The back plate of a sprayer's fan is 3 mm steel, 750 mm wide and about 770 mm high, and carries ten nozzles, so its free edge needs stiffening on the front side. Measured from the fan's axis, that edge follows a 375 mm radius on both sides from 223 mm below the axis to about 30 degrees above it, then runs straight and tangent to a flat crown 300 mm wide, 484 mm up; a floor sheet stiffens the bottom. The engine's hood stands 72 mm ahead of the plate, and hoses run between; the edge is knocked by branches and washed down daily. Yearly need: 300.

An edge is stiffened best by a flange square to it. The plate's outline bulges outward, so folding the flange from the plate itself would squeeze its free edge shorter and buckle it. A separate strip can be bent the easy way. It is S235, 2 mm thick and 22 mm wide, about 1.86 m long, rolled over the two cheeks, folded at the crown's two corners and welded to the plate's front face, flush with its edge.

On edge, the strip has a second moment of 2 × 22³ / 12 = 1,770 mm⁴. A 22 mm strip of the 3 mm plate has only 50 mm⁴, so the band is some 35 times as stiff against flapping. At 22 mm it leaves 50 mm free towards the hood. The ends stop at the floor's level.

The part in CadQuery (millimetres):

```python
"""Rim band."""

import math
import cadquery as cq

BAND_W = 22
BAND_T = 2
PEAR_R = 375
CROWN_HALF = 150
CROWN_H = 484
CROWN_R = 8
FLOOR_H = -223


def sin(a):
    return math.sin(math.radians(a))


def cos(a):
    return math.cos(math.radians(a))


# Where the pear's straight flank leaves its round cheek, and where the cheek meets the floor
a = math.degrees(math.atan2(CROWN_H, CROWN_HALF) - math.acos(PEAR_R / math.hypot(CROWN_HALF, CROWN_H)))
b = math.degrees(math.asin(FLOOR_H / (PEAR_R - BAND_T / 2)))

# Centre of the rounded corner between flank and crown
crown_y = CROWN_H - CROWN_R
crown_x = (PEAR_R - CROWN_R - crown_y * sin(a)) / cos(a)


def cheek(angle, inset=0.0):
    r = PEAR_R - inset
    return r * cos(angle), r * sin(angle)


def corner(angle, inset=0.0):
    r = CROWN_R - inset
    return crown_x + r * cos(angle), crown_y + r * sin(angle)


# Right half of the band, from the floor over the cheek and flank to the middle of the crown
half = (
    cq.Workplane("XY")
    .moveTo(*cheek(b))
    .threePointArc(cheek((a + b) / 2), cheek(a))
    .lineTo(*corner(a))
    .threePointArc(corner((a + 90) / 2), corner(90))
    .lineTo(0, CROWN_H)
    .lineTo(0, CROWN_H - BAND_T)
    .lineTo(*corner(90, BAND_T))
    .threePointArc(corner((a + 90) / 2, BAND_T), corner(a, BAND_T))
    .lineTo(*cheek(a, BAND_T))
    .threePointArc(cheek((a + b) / 2, BAND_T), cheek(b, BAND_T))
    .close()
    .extrude(BAND_W)
)

result = half.mirror("YZ", union=True)
```
